Insulating body of a 230 V, 32 A IEC 62196-2 Type 2 socket, outdoors; 20,000 a year. Datum: socket axis on the housing seat's outer face, z toward the plug, y up; mm.

- Plug: well radius 25.9, flat y = 18.9, rim z = 13.5, depth 35.5. Tubes end 8 below the rim: 13.8 across at (0, 0), (±16, 0), (±8, −13.9); 9.3 at (±8, 11.2). The lower two carry no contact.
- Seat: 3 thick, opening 58 across; 3.5 screws at (±28, ±28) pull the body against its back over a 2 mm sponge gasket.
- Contacts, from behind: sleeves 8 and 4.6 across, collars 12 and 8.5, shoulders at z = −27.7, each with a 1.5 cord O-ring. A cap holds them, its plate at z = −33.5, on 2.9 screws.
- Two 3 mm temperature probes at (±16, −9.2).
- Lock: actuator face y = 24.2, on two 2.9 screws at (±19, 29), z = −14.5; 4 mm pin at z = −11.5, O-ring 3.75 × 1.8.

Plugging pushes 100 N. −20 to +50 °C.

Live contacts that may run warm call for a stiff, flame-retardant insulator: PA6-GF30 V0, injection moulded and parted at the flange. Walls are about 2.5 mm round the well.

The flange is 70 mm square and sits behind the seat, so plugging pulls on the four screws, with 25 N each if the push is central. Small bosses on it, 1.3 mm high, meet the seat, which squeezes the gasket by 35%.

Each sleeve gets its own chimney at the back, with a wall of about 1 mm round the collar. This lengthens the path between contacts and avoids a thick lump of plastic. Gland bores of 10.4 and 7.0 mm leave 1.2 mm for the 1.5 mm cord, a 20% squeeze, behind a 20° lead-in.

The two unused tubes are open in front, for the plug's pins, and closed at the back. Two more bosses form pockets for the probes beside the outer contacts.

The lock pin runs in a 4.2 mm hole through the flat side, with a 6.8 mm gland for its ring. One slide forms both.

The part in FreeCAD (millimetres):

```python
"""Contact body."""

import FreeCAD as App
import Part
from FreeCAD import Vector
from math import radians, tan

WALL = 3
DRAFT = 1
LEAST_DRAFT = 0.55
ROOT, TIGHT_ROOT = 1.25, 0.75  # radii in the mouldings' inside corners
BOSS = 6.5
BOSS_HOLE = 2.4
FLANGE_Z, FLANGE_BACK = -WALL - 1.3, -7
SOCKET_SCREWS, SOCKET_HOLE = [(x, y) for x in (-28, 28) for y in (-28, 28)], 3.8
WELL_R, WELL_FLAT, WELL_DEPTH, MOUTH, BODY_WALL, BODY_FLANGE = 25.9, 18.9, 35.5, 13.5, 2.5, 70
POWER_TUBE, PILOT_TUBE, TUBE_TOP = 13.8, 9.3, MOUTH - 8
POWER = {"N": (-16, 0), "PE": (0, 0), "L": (16, 0)}  # looking into the socket, flat up, N and CP lie left, L1 and PP right
PILOTS = {"CP": (-8, 11.2), "PP": (8, 11.2)}
SPARE = [(-8, -13.9), (8, -13.9)]
FLOOR = MOUTH - WELL_DEPTH
BODY_BACK = FLOOR - BODY_WALL
POWER_SLEEVE = dict(relief=6.2, outside=8, collar=12)
PILOT_SLEEVE = dict(relief=3.2, outside=4.6, collar=8.5)
CONTACTS = [([*POWER.values()], POWER_SLEEVE), ([*PILOTS.values()], PILOT_SLEEVE)]
SLEEVE_Z = BODY_BACK - 2
SLEEVE_GLAND = 1.2
CHIMNEY = 1.25
CONE = 1.2
CONE_ANGLE = 20
PROBES = [(POWER[pole][0], -9.2) for pole in ("N", "L")]
PROBE = 3
CAP_Z = BODY_BACK - 9
CAP_SCREWS = [(-18.5, 11.5), (18.5, 11.5), (0, -21)]
LOCK_Y = 24.2
LOCK_Z = -11.5
LOCK_PIN = 4
LOCK_SCREWS, LOCK_EAR_Z = [(-19, 29), (19, 29)], -14.5
LOCK_GLAND = 6.8
LOCK_GLAND_DEPTH = 3.2


def plate(w, h, y, z):
    """A rectangular outline at a height, centred on (0, y)."""
    corners = [(-w / 2, -h / 2), (w / 2, -h / 2), (w / 2, h / 2), (-w / 2, h / 2), (-w / 2, -h / 2)]
    return Part.makePolygon([Vector(cx, y + cy, z) for cx, cy in corners])


def posts(places, d, z0, z1, draft=0):
    """Round bosses or holes, d across at z0."""
    height, up = abs(z1 - z0), Vector(0, 0, z1 - z0)
    if draft:
        post = Part.makeCone(d / 2, d / 2 - height * tan(radians(draft)), height, Vector(0, 0, z0), up)
    else:
        post = Part.makeCylinder(d / 2, height, Vector(0, 0, z0), up)
    return [post.translated(Vector(x, y, 0)) for x, y in places]


def level(part, z):
    """The flat faces at a height."""
    return [
        f for f in part.Faces
        if isinstance(f.Surface, Part.Plane) and abs(f.Surface.Axis.z) > 0.9999 and abs(f.CenterOfMass.z - z) < 0.01
    ]


def roots(part, z):
    """The edges round all that stands on those faces."""
    return [e for f in level(part, z) for w in f.Wires if not w.isSame(f.OuterWire) for e in w.Edges]


def well(grow, z0, z1, draft):
    """The Type 2 outline: a circle with a flat on top, from z0 to z1, narrowing toward z1 by the draft."""
    r, flat = WELL_R + grow, WELL_FLAT + grow
    height, up = abs(z1 - z0), Vector(0, 0, z1 - z0)
    inset = height * tan(radians(draft))
    # the cone's seam is turned to the side that the flat removes
    cone = Part.makeCone(r, r - inset, height, Vector(0, 0, z0), up).rotated(Vector(0, 0, 0), up, 90)
    side = [(-40, z0), (flat, z0), (flat - inset, z1), (-40, z1), (-40, z0)]
    below_flat = Part.Face(Part.makePolygon([Vector(-40, y, z) for y, z in side])).extrude(Vector(80, 0, 0))
    return cone.common(below_flat)


def ring_gland(d, depth):
    """An O-ring's bore, from the mouth of its lead-in at Z 0."""
    lead_in = Part.makeCone(d / 2 + CONE * tan(radians(CONE_ANGLE)), d / 2, CONE)
    gland = lead_in.fuse(Part.makeCylinder(d / 2, depth - CONE, Vector(0, 0, CONE)))
    rim = [e for e in gland.Edges if isinstance(e.Curve, Part.Circle) and abs(e.CenterOfMass.z - CONE) < 0.01]
    return gland.makeFillet(0.5, rim)


def lock_bore():
    """The lock pin's guide and the gland of its O-ring, which the actuator's face closes."""
    mouth = Vector(0, LOCK_Y, LOCK_Z)
    gland = ring_gland(LOCK_GLAND, LOCK_GLAND_DEPTH).rotated(Vector(0, 0, 0), Vector(1, 0, 0), 90).translated(mouth)
    guide = Part.makeCylinder((LOCK_PIN + 0.2) / 2, LOCK_Y - (WELL_FLAT - 1), mouth, Vector(0, -1, 0))
    return [gland, guide]


# flange and the well's outside
flange = Part.makeBox(
    BODY_FLANGE, BODY_FLANGE, FLANGE_Z - FLANGE_BACK, Vector(-BODY_FLANGE / 2, -BODY_FLANGE / 2, FLANGE_BACK)
)
flange = flange.makeFillet(6, [e for e in flange.Edges if e.BoundBox.ZLength > 1])
body = flange.fuse([
    well(BODY_WALL + 0.3, FLANGE_Z, MOUTH, LEAST_DRAFT),
    well(BODY_WALL + 0.2, FLANGE_BACK, BODY_BACK, LEAST_DRAFT),
]).removeSplitter()
body = body.makeFillet(ROOT, roots(body, FLANGE_Z) + roots(body, FLANGE_BACK))

# socket screws' bosses and the lock's block
block_z = LOCK_Z - LOCK_GLAND / 2 - 2
inset = (FLANGE_BACK - block_z) * tan(radians(LEAST_DRAFT))
lock_block = Part.makeLoft([
    plate(LOCK_GLAND + 4, 6, LOCK_Y - 3, FLANGE_BACK),
    plate(LOCK_GLAND + 4 - 2 * inset, 6 - 2 * inset, LOCK_Y - 3, block_z),
], True, True)
body = body.fuse(posts(SOCKET_SCREWS, BOSS, FLANGE_Z, -WALL) + [lock_block]).removeSplitter()

# the well
body = body.cut(well(-0.1, FLOOR, MOUTH, -LEAST_DRAFT)).removeSplitter()
body = body.makeChamfer(0.8, roots(body, MOUTH))
body = body.makeFillet(ROOT, [e for f in level(body, FLOOR) for e in f.Edges])

# contact tubes
body = body.fuse(
    posts([*POWER.values(), *SPARE], POWER_TUBE + 0.2, FLOOR, TUBE_TOP, LEAST_DRAFT)
    + posts(PILOTS.values(), PILOT_TUBE + 0.2, FLOOR, TUBE_TOP, LEAST_DRAFT)
).removeSplitter()
body = body.makeFillet(TIGHT_ROOT, roots(body, FLOOR))

# chimneys and bores of the contacts
body = body.fuse(posts(PROBES, BOSS, BODY_BACK, CAP_Z + 0.5, LEAST_DRAFT)).removeSplitter()
for places, sleeve in CONTACTS:
    body = body.fuse(posts(places, sleeve["collar"] + 2 * CHIMNEY, BODY_BACK, CAP_Z + 0.5, LEAST_DRAFT)).removeSplitter()
    body = body.cut(posts(places, sleeve["collar"] + 0.3, SLEEVE_Z - CONE, CAP_Z, -LEAST_DRAFT))
    gland = ring_gland(sleeve["outside"] + 2 * SLEEVE_GLAND, BODY_BACK - SLEEVE_Z + CONE)
    body = body.cut([gland.translated(Vector(x, y, SLEEVE_Z - CONE)) for x, y in places])
    body = body.cut(posts(places, 1.15 * sleeve["outside"], BODY_BACK, TUBE_TOP - 2.5, LEAST_DRAFT))
    body = body.cut(posts(places, sleeve["relief"] + 0.3, TUBE_TOP - 2.5, TUBE_TOP)).removeSplitter()
body = body.cut(posts(SPARE, 7, TUBE_TOP, FLOOR, LEAST_DRAFT))  # L2 and L3 stay blind on one phase

# screws, probes and lock
for places, foot, tip in ((CAP_SCREWS, BODY_BACK, CAP_Z), (LOCK_SCREWS, FLANGE_BACK, LOCK_EAR_Z)):
    body = body.fuse(posts(places, BOSS, foot, tip, DRAFT)).removeSplitter()
    body = body.cut(posts(places, BOSS_HOLE + 0.1, tip, foot + 1.2, LEAST_DRAFT))
body = body.cut(posts(SOCKET_SCREWS, SOCKET_HOLE, FLANGE_BACK, -WALL))
body = body.cut(posts(PROBES, PROBE + 0.1, BODY_BACK, CAP_Z, -LEAST_DRAFT))
body = body.cut(lock_bore())

result = body.removeSplitter()
Part.show(result)
```
